- Job: join two upright steel plates (wings) partway along their reach, so that they can't lean or twist separately. Their heads carry the trunnions of a large hydraulic cylinder.
- Datum: the middle plane between the plates. Their inner faces lie at ±570 mm and their outer faces at ±640 mm.
- The joint's axis is square to the plates, 810 mm inboard of the trunnion axis and 820 mm below it.
- The cylinder rocks between the plates. Its body stays at least 480 mm from the joint's axis.
- The cylinder's main force runs down the plates and not through this part.
- Sea water to 1,000 m (100 bar), then drying on deck. Painted with its weldment.
- Two a year.

Two plates that may lean either way, and twist, want a member that is equally stiff all round. A round pipe does that, and S355 welds well to the plates. At 70 mm thick they draw the heat off fast, so they are preheated to about 120 °C and welded with low-hydrogen filler, or the welds may crack. I take 273 × 16 mm pipe. Its 136.5 mm radius leaves more than 340 mm to the rocking cylinder.

The pipe passes through both plates instead of butting between them. Each plate can then be welded round it on both faces, and the pipe sets the two holes in line. At 1,320 mm long it stands 20 mm proud of each outer face, which is room for the fillet.

Both ends stay open. The sea fills the bore, so 100 bar acts inside and outside alike, and it empties on deck. No flood holes are needed. The only work on the pipe is two square saw cuts. Its diameter may be 1%, or 2.7 mm, off as rolled, so the plates' holes are cut to the pipe as measured.

The model, in build123d:

```python
"""Wing spacer. It runs through both wings, and is open at its ends.
The pipe lies along z from its end at z = 0; the middle plane between the wings is at z = 660."""

from build123d import *

LAND = 20  # beside a fillet weld
WING_Y = 570
WING_T = 70
SPACER_TUBE = (273, 16)
WING_FACE = WING_Y + WING_T
STANDING = (Align.CENTER, Align.CENTER, Align.MIN)


def round_bar(d, z0, z1, mode=Mode.ADD):
    with Locations((0, 0, z0)):
        Cylinder(d / 2, z1 - z0, align=STANDING, mode=mode)


d, wall = SPACER_TUBE
with BuildPart() as piece:
    round_bar(d, 0, 2 * (WING_FACE + LAND))
    Hole(d / 2 - wall)

result = piece.part
```
